In a robot's fixed neck a motor housing grips an upright tube from behind, and this part closes the grip from the front so that the drive, up to 2.8 N m, has no play; a key in the housing takes the torque itself. Measured from the tube's axis (x left, y back) and the grip's lower edge, the tube has a 50 mm seat, 5.6 mm high, between 53 mm collars; the housing offers screw holes for 2.9 mm tapping screws at x = ±31.5, 0.8 up, facing forward. Above 6.3 mm a cup 70 mm across turns with the head, and loose cable cores beside it must not touch it up to 20 mm. A cover needs a screw point at x = -39.5, y = -19, 25.5 up, and one of its 9 mm bosses crosses at y = -38, 2.5 up. Yearly number: 20,000.

A grip without play needs a stiff half ring, so I use glass-filled nylon. The ring is 57 mm outside on the 50 mm seat and fits between the collars, which fix its height. It stops 0.5 mm short of the middle plane. The screws can then pull it tight on the tube before the halves meet.

The screws pass through 3.5 mm lugs at x = ±31.5. A shelf just above them carries a thin wall, 35.8 mm inside radius and 1.5 mm thick at its foot, that stands round the turning cup with 0.8 mm to spare and ends 20.5 mm up. Cable cores lie against its outside and cannot rub on the cup.

The wall is cut away low at the front, where it bridges the cover's boss. On the right a small tower rises from the shelf with a cross hole for the cover's screw.

Wall and tower are drawn upward in the mould, and so is the seat, which is open below and wider above. Only the screw holes face sideways and need slides: one for the two in the lugs, one for the tower's.

The part in CadQuery (millimetres):

```python
"""Pan clamp. z = 0 lies 154.5 mm below the grip's lower edge, which is SHELF_Z."""

import math
import cadquery as cq

PAN_SEAM = 191
DRAFT = math.tan(math.radians(0.7))
PILOT = 2.35
CLEAR = 3.2
COLLAR_R = 26.5  # radius of the tube's collars
SHELF_Z = 154.5
PAN_BEARING = (50, 65, 7)
CLAMP_TOP, CLAMP_SLIT, CLAMP_SCREW = 160, 1, (31.5, 155.3)  # housing and clamp are drawn shut round the tube; x and z of their screws
CUP_FOOT, GUARD_R, GUARD_TOP = 161, 35.8, 175  # a wall keeps the head cable's cores off the turning cup
LOWER_NECK_SCREW = (-38.2, 157, 10)  # y, z, and where the bosses meet
HOUSING_SCREW = (-19, 180, 39.5)


def cone(d, a, b, at=(0, 0), draft=1):
    """A post of diameter d at height a that narrows toward b; it widens if draft is negative."""
    height = abs(b - a)
    return cq.Solid.makeCone(d / 2, d / 2 - draft * DRAFT * height, height, cq.Vector(*at, a), cq.Vector(0, 0, b - a))


def slab(x, y, a, b):
    """The rectangle at height a, drafted toward b."""
    width, depth, gap = x[1] - x[0], y[1] - y[0], DRAFT * abs(b - a)
    return (
        cq.Workplane("XY", origin=(sum(x) / 2, sum(y) / 2, a))
        .rect(width, depth)
        .workplane(offset=b - a)
        .rect(width - 2 * gap, depth - 2 * gap)
        .loft(ruled=True)
    )


def tower(x, y, top, foot):
    gap = -0.8 * DRAFT * (top - foot)
    upper = cq.Sketch().rect(7, 6.4).vertices().fillet(1)
    lower = cq.Sketch().rect(7 - 2 * gap, 6.4 - 2 * gap).vertices().fillet(1 - gap)
    return (
        cq.Workplane("XY", origin=(x, y, top))
        .placeSketch(upper, lower.moved(cq.Location(cq.Vector(0, 0, foot - top))))
        .loft(ruled=True)
    )


CLAMP_SCREWS = [(k * CLAMP_SCREW[0], CLAMP_SCREW[1]) for k in (-1, 1)]
CLAMP_SHELF = CLAMP_SCREW[1] + 3  # the clamp's own shelf lies above its screws

(y, z, x), slit, wall = HOUSING_SCREW, CLAMP_SLIT / 2, GUARD_R + 1.5
thickness = CLAMP_TOP - CLAMP_SHELF + 0.3

clamp = (
    cq.Workplane("XY", origin=(0, 0, CLAMP_SHELF))
    .circle(wall + 0.2)
    .extrude(thickness)
    .polyline([(-30, 0), (-wall, 0), (-x - 0.4, y + 5), (-x - 0.4, y - 4), (-28, y - 4)])
    .close()
    .extrude(thickness)
)
guard = cq.Workplane(obj=cone(2 * wall, CLAMP_TOP, GUARD_TOP)).cut(
    cq.Workplane(obj=cone(2 * GUARD_R, CLAMP_TOP, GUARD_TOP, draft=-1))
)
clamp = (
    clamp.union(guard)
    .union(cq.Workplane(obj=cone(PAN_BEARING[0] + 7, CLAMP_SHELF, SHELF_Z)))
    .union(tower(3.6 - x, y, z + 3.5, CLAMP_TOP))
)

# lugs
for u, _ in CLAMP_SCREWS:
    span = sorted((math.copysign(COLLAR_R + 0.5, u), u * 1.12))
    clamp = clamp.union(slab(span, (-slit - 3.5, 1), CLAMP_SHELF, CLAMP_SCREW[1] - 3.1))

bearing_bore = cq.Workplane("XY", origin=(0, 0, SHELF_Z)).circle(PAN_BEARING[0] / 2).extrude(GUARD_TOP - SHELF_Z)
collar_bore = cq.Workplane("XY", origin=(0, 0, CLAMP_TOP)).circle(COLLAR_R + 0.5).extrude(GUARD_TOP - CLAMP_TOP)
other_half = cq.Workplane("XY", origin=(0, -slit, SHELF_Z - 5)).box(
    100, 50 + slit, PAN_SEAM - SHELF_Z + 5, centered=(True, False, False)
)
clamp = clamp.cut(bearing_bore).cut(collar_bore).cut(other_half)

# Where the guard wall bridges a boss of the covers.
clamp = clamp.cut(slab((-50, 50), (-50, LOWER_NECK_SCREW[0] + 5.2), SHELF_Z, CUP_FOOT + 1))

pilot_r = (PILOT - 0.15) / 2
tower_hole = cq.Solid.makeCone(pilot_r, pilot_r + 0.8 * DRAFT * 9, 9, cq.Vector(8 - x, y, z), cq.Vector(-1, 0, 0))
clamp = (
    clamp.cut(cq.Workplane(obj=tower_hole))
    .cut(cq.Workplane(obj=cone(3.6, CLAMP_SHELF, z - 4, (3.5 - x, y))))
    .cut(cq.Workplane("XZ").pushPoints(CLAMP_SCREWS).circle(CLEAR / 2).extrude(5))
)

result = clamp
```
